Shelf for the two flight batteries of a cargo drone, under its body. Datum: the tray's centre; y is fore and aft, the nose toward −y.

- Packs: 190 × 76 × 64 mm, 1.96 kg each, side by side at y = ±39, long side across the aircraft. They stand on rubber pads centred at x = ±58, and are changed by hand after each flight.
- Two 25 mm straps, also at x = ±58, go round both packs.
- Support: four M6 bolts at (±132, ±75).
- A camera arm hangs below on M3 screws at (±28, 0) and (±28, −97).
- At full thrust without cargo, six rotors of 118 N each lift 14.5 kg, so every kilogram weighs 48.8 N.
- The packs warm up in use and need air from below. Rain.
- 300 a year.

Everything here bolts or straps to one plane, so a flat sheet is enough: 5052-H32, 1.9 mm thick, laser cut and anodised black. It needs no tool at 300 a year.

The plate is 284 × 184 mm, which leaves 10 mm from the M6 centres to the ends. A 76 mm wide tongue reaches 12 mm further forward, because the front camera screws lie beyond the plate's edge. Four slots of 30 × 4 mm, at the packs' outer sides, take the straps.

Twenty-two slanted vents, 60 × 11 mm, let air to the packs and save weight. The webs between them are 7 mm wide.

At full thrust without cargo the packs weigh 191 N, or 96 N on each pad, 74 mm from the bolts. Where vents and strap slots leave about 99 mm of width, that bends the sheet to 96 × 74 / 60 mm³ = 118 MPa, against a yield of 193.

The part in CadQuery (millimetres):

```python
"""Battery tray."""

import cadquery as cq

LEG_Y = 75
SHEET = 1.9
TRAY = (284, 184)
LOAD_X = 132
PACK = (190, 76, 64)
PACK_Y = 39
STRAP_X, STRAP_W, STRAP_T = 58, 25, 1.5
BOOM_W = 76
BOOM_SCREWS = ((28, 0), (28, -97))


def corners(x, y):
    return [(x, y), (-x, y), (-x, -y), (x, -y)]


LOAD_POINTS = corners(LOAD_X, LEG_Y)
STRAP_Y = PACK_Y + PACK[1] / 2 + STRAP_T / 2
BOOM_HOLES = [(s * x, y) for x, y in BOOM_SCREWS for s in (1, -1)]


def make_battery_tray():
    boom_tab = (
        cq.Workplane("XY")
        .center(0, BOOM_SCREWS[1][1] + 12)
        .rect(BOOM_W, 38)
        .extrude(SHEET)
        .edges("|Z")
        .fillet(6)
    )
    tray = (
        cq.Workplane("XY")
        .rect(*TRAY)
        .extrude(SHEET)
        .edges("|Z")
        .fillet(8)
        .union(boom_tab)
        .faces(">Z")
        .workplane(origin=(0, 0, 0))
        .pushPoints(LOAD_POINTS)
        .circle(3.3)
        .cutThruAll()
        .pushPoints(BOOM_HOLES)
        .circle(1.7)
        .cutThruAll()
        .pushPoints(corners(STRAP_X, STRAP_Y))
        .slot2D(STRAP_W + 5, 4)
        .cutThruAll()
    )
    for s in (1, -1):  # herringbone vents
        tray = (
            tray.pushPoints([(x, s * 32) for x in range(-110, 111, 22)])
            .slot2D(60, 11, s * 55)
            .cutThruAll()
        )
    return tray


result = make_battery_tray()
```
